- Purpose: join the last link of a hoist's load chain to a forked anchor, and come out again when the chain is changed.
- Measured from the middle of the fork's slot.
- Fork: slot 12.5 mm wide, cheeks out to ±24 mm, bore 12.2 mm through both. A 3.2 mm hole crosses one cheek and the bore 16 mm from the middle, for a split pin.
- Link: 10 mm wire, 13 mm wide inside.
- Load: up to about 130 N of slack chain in normal use (6 m at 2.2 kg/m, with the hook at the top); 24.5 kN, seldom, if the chain is run out.
- The fork swings close to other parts, so nothing may stand out past the cheeks' faces at ±24 mm.
- Rain and dust; 3,000 a year.

The link is 13 mm wide inside, so 12 mm is about the thickest pin that passes. Strength then has to come from the steel: 42CrMo4, turned and tempered.

Run-out load shears the pin in two places at 24,500 / (2 × 113) = 108 MPa. Bending depends on where the cheeks bear. If that is 3 mm in from the slot, and the link's round wire bears on the pin's middle, the moment is 12.3 kN × 9.25 mm = 114 N m, or about 670 MPa. Quenched and tempered 42CrMo4 of this thickness yields at about 900 MPa, so the pin holds, with a third in hand. A run-out test should confirm it.

The pin is plain and headless, 44 mm long, and ends 2 mm inside each cheek. A single 3.2 mm cross hole 16 mm from the middle lines up with the one in the cheek. The split pin there stops it sliding both ways, and the hole stays well away from the loaded middle. Chamfers of 0.6 mm help it through the link.

CAD program (CadQuery, mm):

```python
"""Anchor pin."""

import cadquery as cq

ANCHOR_PIN = 12
ANCHOR_W = 48
SPLIT_PIN_HOLE = 3.2

ANCHOR_SPLIT_PIN_Z = -16

pin = cq.Workplane("XY").cylinder(ANCHOR_W - 2 * 2, ANCHOR_PIN / 2).faces("|Z").edges().chamfer(0.6)

split_pin_hole = (
    cq.Workplane("YZ", origin=(0, 0, ANCHOR_SPLIT_PIN_Z))
    .circle(SPLIT_PIN_HOLE / 2)
    .extrude(ANCHOR_PIN, both=True)
)

result = pin.cut(split_pin_hole)
```
